In a small gripper, each finger sits between two plates whose inner faces are 17 mm apart, and swings on levers that need a pivot there. From the lower plate's inner face, the lever lies between about 13.1 and 16.1 mm; it is 3.04 mm thick with a 4.00 mm reamed eye, and a 0.8 mm nylon washer goes between it and the upper plate. Both plates have a 2.7 mm hole on the pivot's axis, and the part must also keep them at their distance. The lever should turn freely with about 0.2 mm of end float, under up to 150 N sideways when the servo stalls. Each gripper has four such pivots, which makes 2,000 a year.

Spacer and bearing can be one turned part: a 6 mm post with a thinner journal at one end, 17 mm long in all, bored 2.6 mm for an M2.5 screw that clamps both plates on it. The screw can then be tight while the lever stays free.

The journal is 4.05 mm long. Lever and washer take 3.84, which leaves 0.21 mm of float. Its diameter is 3.96 mm, 0.04 under the eye; thin nickel plating uses about 0.01 of that. The step up to 6 mm gives the lever a ledge 1 mm wide to rest on.

At stall the pressure is 150 / (3.96 × 3.04) = 12.5 MPa, which free-cutting brass stands for a moment. The journal's end has only a slim lead-in, 0.1 mm deep, so that the thin ring round the bore keeps its face against the plate.

CAD program (build123d, mm):

```python
"""Pivot post."""

from build123d import *

LEAD_IN = 0.4
PIVOT_D = 4
PIVOT_PLAY = 0.04
PIVOT_POST_D = 6
PIVOT_BORE = 2.6
JOURNAL_L = 4.05
JOURNAL_EASE = 0.1
FINGER_H = 17
length = FINGER_H - JOURNAL_L
journal_l = JOURNAL_L
post_d = PIVOT_POST_D
journal_d = PIVOT_D - PIVOT_PLAY

journal, end = journal_d / 2, length + journal_l
with BuildPart() as post:
    with BuildSketch(Plane.XZ):
        Polygon((0, 0), (post_d / 2, 0), (post_d / 2, length), (journal, length), (journal, end - LEAD_IN), (journal - JOURNAL_EASE, end), (0, end), align=None)
    revolve(axis=Axis.Z)
    Hole(PIVOT_BORE / 2)

result = post.part
```
